Two solar panels lie in a shallow recess on a pool robot's white deck. This piece is glued to the recess floor, frames them and fills the recess around them. Datum: recess floor, x forward, y to port, z up, mm.
- Recess 3.5 deep at the stern and the middle of the bow, up to 8.4 along the sides; its walls lean outward by about 3. Port half of its outline at the floor: 182/0, 179.5/148, 30/150.5, -95/149, -159.5/147.5, -161.5/72, -161.8/52; mirrored to starboard.
- Panels 311 x 119, corner radius 2, centred at x 11, y ±77.5, tops at z 3.5.
- A tongue of the deck enters from the front: 188.5/22, 182.5/22, 180/11, 141/6, mirrored.
- Round-ended opening through the deck, 179.4 x 28.8, centred at x 45.5, above the debris tray in the open channel between the hulls. An air groove from the hull's vent, 3 wide, arrives at its rear end and must stay open.
- Full sun, splashes, chlorine; it is walked on by nobody.
- 20,000 a year.

The frame carries no load, so what matters is fit, sun and a level top. I mould it in ASA, 3.5 mm thick, which brings it flush with the panels, and with the deck at the stern and the middle of the bow. Along the sides the deck stands up to 5 mm higher. At the floor it clears the recess by 0.5 mm all round, and by more above, where the walls lean away; it clears the panels by about 0.4 mm and the deck's tongue by 0.3 mm, so that growth in the sun doesn't wedge it.

The strip between the panels is only 35 mm wide. I put a slot of 174 x 24 mm in it, with a 2 mm collar that passes down through the deck's opening. The collar reaches 8.5 mm below the recess floor, so water drips off clear of the deck's skin. It is smaller than the opening, and the vent's air groove comes out in the gap around it. The glue under the frame is kept out of that groove.

The collar tapers by 1 degree, and the slot's upper edge is rounded to 1.5 mm. Everything draws straight up and down, so the mould needs no slides.

CAD program (CadQuery, mm):

```python
"""Panel surround."""

import math
import cadquery as cq

RECESS = [(182, 0, 1200), (179.5, 148, 16), (30, 150.5, 3000), (-95, 149, 3000), (-159.5, 147.5, 16), (-161.5, 72, 600), (-161.8, 52, 600)]
SURROUND_T, SURROUND_GAP = 3.5, 0.5
PANEL_L = 311
PANEL_W = 119
PANEL_X = 11
PANEL_Y = 77.5
SLOT_X, SLOT_L, SLOT_W, SLOT_DEPTH, COLLAR_T = 46, 174, 24, 12, 2
NIB = [(188.5, 22, 0), (182.5, 22, 0), (180, 11, 7), (141, 6, 3)]  # the deck's tongue in the front of the surround


def both(half):
    """The port half of an outline, or of a list of places, and its mirror image."""
    return [*half, *((c[0], -c[1], *c[2:]) for c in reversed(half) if c[1])]


def around(corners):
    """Each corner with the one before and the one after it."""
    return zip([corners[-1], *corners], corners, [*corners[1:], corners[0]])


def inset(corners, by):
    """An outline moved inward in plan, its radii following."""
    hand = math.copysign(1, sum(b[0] * c[1] - c[0] * b[1] for _, b, c in around(corners)))
    moved = []
    for a, b, c in around(corners):
        u = cq.Vector(b[0] - a[0], b[1] - a[1], 0).normalized()
        v = cq.Vector(c[0] - b[0], c[1] - b[1], 0).normalized()
        shift = cq.Vector(0, 0, hand).cross(u + v) * (by / (1 + u.dot(v)))
        radius = b[2] and max(b[2] - by * math.copysign(1, hand * u.cross(v).z), 0.3)
        moved.append((b[0] + shift.x, b[1] + shift.y, radius))
    return moved


def ring(corners, z):
    """A closed wire of lines and tangent arcs."""
    turns = []
    for a, b, c in around(corners):
        here = cq.Vector(b[0], b[1], z)
        back = (cq.Vector(a[0], a[1], z) - here).normalized()
        on = (cq.Vector(c[0], c[1], z) - here).normalized()
        run = b[2] / math.tan(math.acos(max(back.dot(on), -1)) / 2)
        turns.append((here + back * run, back * -1, here + on * run))
    edges = []
    for _, (start, way, end), (following, _, _) in around(turns):
        if start != end:
            edges.append(cq.Edge.makeTangentArc(start, way, end))
        edges.append(cq.Edge.makeLine(end, following))
    return cq.Wire.assembleEdges(edges)


def drafted(plan, z0, z1, degrees, grown=0):
    """The plan at z0, grown all round, and narrowing toward z1 by the draft; a negative draft widens it."""
    narrowing = (z1 - z0) * math.tan(math.radians(degrees))
    wires = [ring(inset(plan, -grown), z0), ring(inset(plan, narrowing - grown), z1)]
    return cq.Workplane(obj=cq.Solid.makeLoft(wires, True))


def oblong(x0, x1, y0, y1, radius=0):
    return [(x0, y0, radius), (x1, y0, radius), (x1, y1, radius), (x0, y1, radius)]


part = drafted(both(RECESS), 0, SURROUND_T, 1, -SURROUND_GAP)
part = part.cut(drafted(both(NIB), -1, SURROUND_T + 1, -1, 0.3))
for y in (-PANEL_Y, PANEL_Y):
    panel = oblong(PANEL_X - PANEL_L / 2, PANEL_X + PANEL_L / 2, y - PANEL_W / 2, y + PANEL_W / 2, 2)
    part = part.cut(drafted(panel, -1, SURROUND_T + 1, -1, 0.4))

collar = (
    cq.Workplane("XY")
    .center(SLOT_X, 0)
    .slot2D(SLOT_L + 2 * COLLAR_T, SLOT_W + 2 * COLLAR_T)
    .extrude(SURROUND_T - SLOT_DEPTH, taper=1)
)
slot = (
    cq.Workplane("XY", origin=(SLOT_X, 0, SURROUND_T))
    .slot2D(SLOT_L, SLOT_W)
    .extrude(-SLOT_DEPTH - 1, taper=1)
)
slot_rim = cq.selectors.BoxSelector(
    (SLOT_X - SLOT_L / 2 - 1, -SLOT_W / 2 - 1, SURROUND_T - 0.1),
    (SLOT_X + SLOT_L / 2 + 1, SLOT_W / 2 + 1, SURROUND_T + 0.1),
)
result = part.union(collar).cut(slot).edges(slot_rim).fillet(1.5)
```
